- Keeps a soft gelatin tank, 60 x 40 at its base and 13 high, in place on a tray.
- Datum: the tank's centre, on the tray's deck.
- The deck is 36 wide (y = ±18) and long enough either way. A slot 7 wide runs along it at y = 11, from the left to x = 33.
- A probe 50 wide presses the tank's front face, at y = -20, with up to 2 N, and must not touch this part.
- Behind the deck, from y = 19, a fixed lip lies 1 below deck level.
- The tray slides along x between posts whose inner faces are at y = ±23.5.
- The tank is put in and lifted out from above, wet, for every sample.
- Yearly need: 10.

The tank needs holding on three sides only; the fourth belongs to the probe. So this is a U, cut by laser from 6 mm acrylic and cemented to the deck.

The pocket is 60.6 long, 0.3 mm of play at each end. The end walls are 5.7 thick and stop at y = -18, so the tank stands 2 mm proud of them. Even where the deck's slot crosses them, they give over 150 mm² of glue each.

The back wall is only 3 mm thick, because it must fit between the tank at y = 20 and the posts at 23.5. It overhangs the deck and clears the lip by 1 mm. As a beam over 60.6 mm, 2 N bends it with 15 N mm, or 1.7 MPa. The outer corners are chamfered by 3 mm.

CAD program (CadQuery, mm):

```python
"""Fence. It holds the tank at the back and at both ends, and is cemented on the tray."""

import cadquery as cq

PLAY = 0.3                      # between the tank and each end wall
TANK = (60, 40, 13)
RISER_T = 6
LEAD_IN = 3
FENCE_WALL, FENCE_END, RISER_SETBACK = 3, 36, 2      # the fence takes the probe's push; in front the tank stands proud, so the probe meets nothing else
RISER_HALF = TANK[1] / 2 + FENCE_WALL
DECK_HALF = TANK[1] / 2 - RISER_SETBACK

tank_space = cq.Workplane("XY").rect(TANK[0] + 2 * PLAY, TANK[1]).extrude(RISER_T)

fence = (
    cq.Workplane("XY", origin=(0, -DECK_HALF, 0))
    .box(2 * FENCE_END, RISER_HALF + DECK_HALF, RISER_T, centered=(True, False, False))
    .edges("|Z")
    .chamfer(LEAD_IN)
    .cut(tank_space)
)

result = fence
```
